A quadcopter stands on four hollow legs, each made of two halves that meet in the upright plane through the aircraft's centre line and the leg; this is one half. Taking radius from that line and height from the ground, the leg's top enters an upright socket of 25 mm bore at radius 209, open at height 315 and closed at 359, with a level M4 cross bolt at 342. Its lower end fills a ball foot's 10.1 mm bore, 23 mm deep, leaning 15° outward; the ball's centre is at radius 379, height 15. The other half has a step all round its joint face, 1.7 mm in from the outside and 2.8 mm deep. A landing puts 370 N upward on the foot, or 100 N sideways, and the leg should give some 30 mm. It works wet, from -20 to 40 °C; 240 are needed a year.

The leg must bend without breaking, so I choose PA6-GF30, about a tenth as stiff as aluminium. A closed, curved tube would trap its core, so the leg is moulded as two open shells and welded by vibration. Moulds are heavy tooling for 240 a year; low mass and toughness justify them.

The wall is 3 mm. Diameter falls from 24.8 mm in the socket to 10 mm at the toe, following the bending moment. Where the leg is 20 mm thick, 370 N × 106 mm / 597 mm³ gives 66 MPa, near the highest along it.

A 9 mm boss round the bolt keeps the hollow leg from being crushed. The joint face is flat and 3 mm wide, and stands 1.5 mm higher than the boss. The halves are rubbed together and melt until they have closed by that 1.5 mm and their bosses meet; the welding machine's nests keep them in line. The flash outside is trimmed off, so that the ends fit socket and foot. The top stops 0.5 mm short of the socket's floor, so the bolt sets the height.

The joint is too long for ultrasound. It spans some 380 mm, while ultrasonic shear joints are kept below about 90 mm; halves this long stray by tenths of a millimetre, and a tongue to locate them would have only 0.05 mm of play. Vibration welding suits large PA6-GF30 shells with a flat joint. The other half's step would leave only a lip 1.7 mm wide to weld to, so I ask its designer to leave the step out and keep that joint face flat, flush with its boss.

CAD program (build123d, mm):

```python
"""Right leg shell."""

import math
from build123d import *

ARM_Z = 379
LEG_AT = 209
LEG_D = 24.8
LEG_WALL = 3
LEG_TOP = -20
LEG_BOLT_Z = -37
LEG_BOLT_HOLE = 4.3
KNEE_Z = 284
LEG_ROWS = ((209, KNEE_Z, LEG_D), (211, 262, LEG_D), (224, 237, 24.5), (247, 214, 22.5), (273, 190, 20), (314, 145, 17), (346, 99, 14), (367, 56, 11.5), (373, 39, 10))
LEG_END_PLAY = 0.5  # under the socket's floor, so that the leg lines up on its bolt
LEG_BOSS_D, SEAM_MELT = 9, 1.5  # melt: how far the shells close while they are welded by vibration
TOE_D = LEG_ROWS[-1][2]
TOE_LEAN = 15
TOE_LENGTH = 25
SOCKET_END = -64
Y = Vector(0, 1, 0)
Z = Vector(0, 0, 1)
CUT = Mode.SUBTRACT


def polar(r, angle):
    return r * math.cos(math.radians(angle)), r * math.sin(math.radians(angle))


def outline(points, plane=Plane.XY, r=0.0):
    """A polygon with rounded corners; a third number in a point is that corner's own radius."""
    with BuildSketch(plane) as sketch:
        Polygon(*[p[:2] for p in points], align=None)
        for p in points:
            if radius := p[2] if len(p) > 2 else r:
                fillet(sketch.vertices().sort_by_distance((*p[:2], 0))[0], radius)
    return sketch.sketch


def spun(profile, axis=Axis.Z, mode=Mode.ADD):
    """Revolves (radius, place along the axis) points."""
    plane = {"Z": Plane.XZ, "Y": Plane.XY, "X": Plane.YX}["XYZ"[[abs(v) for v in axis.direction].index(1)]]
    revolve(outline(profile, Plane(axis.position, plane.x_dir, plane.z_dir)), axis, mode=mode)


TOE_WAY = Vector(*polar(1, TOE_LEAN - 90))
TOE_ROOT = Vector(*LEG_ROWS[-1][:2])


def leg_sections(count=27):
    """Middle, direction and diameter of a leg below its socket, at even steps."""
    knee = Edge.make_spline([Vector(r, z) for r, z, _ in LEG_ROWS], [-Y, TOE_WAY], scale=False)
    path = Wire([Edge.make_line((LEG_AT, ARM_Z + SOCKET_END), (LEG_AT, KNEE_Z)), knee])
    marks = [path.param_at_point(Vector(r, z)) for r, z, _ in LEG_ROWS[:-1]]
    taper = list(zip([0, *marks, 1], [LEG_D, *(d for *_, d in LEG_ROWS)]))
    for k in range(count + 1):
        t = k / count
        (a, da), (b, db) = next(pair for pair in zip(taper, taper[1:]) if t <= pair[1][0])
        yield path.position_at(t), path.tangent_at(t), da + (db - da) * (t - a) / (b - a)


def leg_body(wall):
    """The leg's outside, or with a wall the room inside it. x is the radius from the aircraft's centre and y the height; the ends are flat cones, for draft."""
    top, mouth, r, toe = ARM_Z + LEG_TOP - LEG_END_PLAY - wall, ARM_Z + SOCKET_END, LEG_D / 2 - wall, TOE_D / 2 - wall
    with BuildPart() as body:
        for at, way, d in leg_sections():
            with BuildSketch(Plane(at, Z, way)):
                Circle(d / 2 - wall)
        loft()
        spun([(0, mouth), (r, mouth), (r, top - 1.4), (r - 1, top - 0.4), (0, top)], Axis((LEG_AT, 0, 0), Y))
        revolve(outline([(0, 0), (toe, 0), (toe, TOE_LENGTH - wall - 0.5), (0, TOE_LENGTH - wall)], Plane(TOE_ROOT, TOE_WAY.cross(Z), Z)), Axis(TOE_ROOT, TOE_WAY))
    return body.part


hand = 1

bolt = (LEG_AT, ARM_Z + LEG_BOLT_Z, 0)
with BuildPart() as room:
    add(leg_body(LEG_WALL))
    for way in (Z, -Z):
        add(Solid.make_cone(LEG_BOSS_D / 2, LEG_BOSS_D / 2 + 0.2, LEG_D / 2, Plane(bolt, z_dir=way)), mode=CUT)
with BuildPart() as part:
    add(leg_body(0))
    add(room.part, mode=CUT)
    split(bisect_by=Plane.XY, keep=Keep.TOP if hand > 0 else Keep.BOTTOM)
    if hand > 0:  # only the right shell's joint face is raised; the smaller flat face is the boss, which stops the weld
        extrude(part.faces().filter_by(GeomType.PLANE).sort_by(SortBy.AREA)[-1], SEAM_MELT, -Z)
    add(Solid.make_cone(LEG_BOLT_HOLE / 2 + 0.15, LEG_BOLT_HOLE / 2, LEG_D / 2 + 0.1, Plane(bolt, z_dir=Z * hand)), mode=CUT)

result = part.part
```
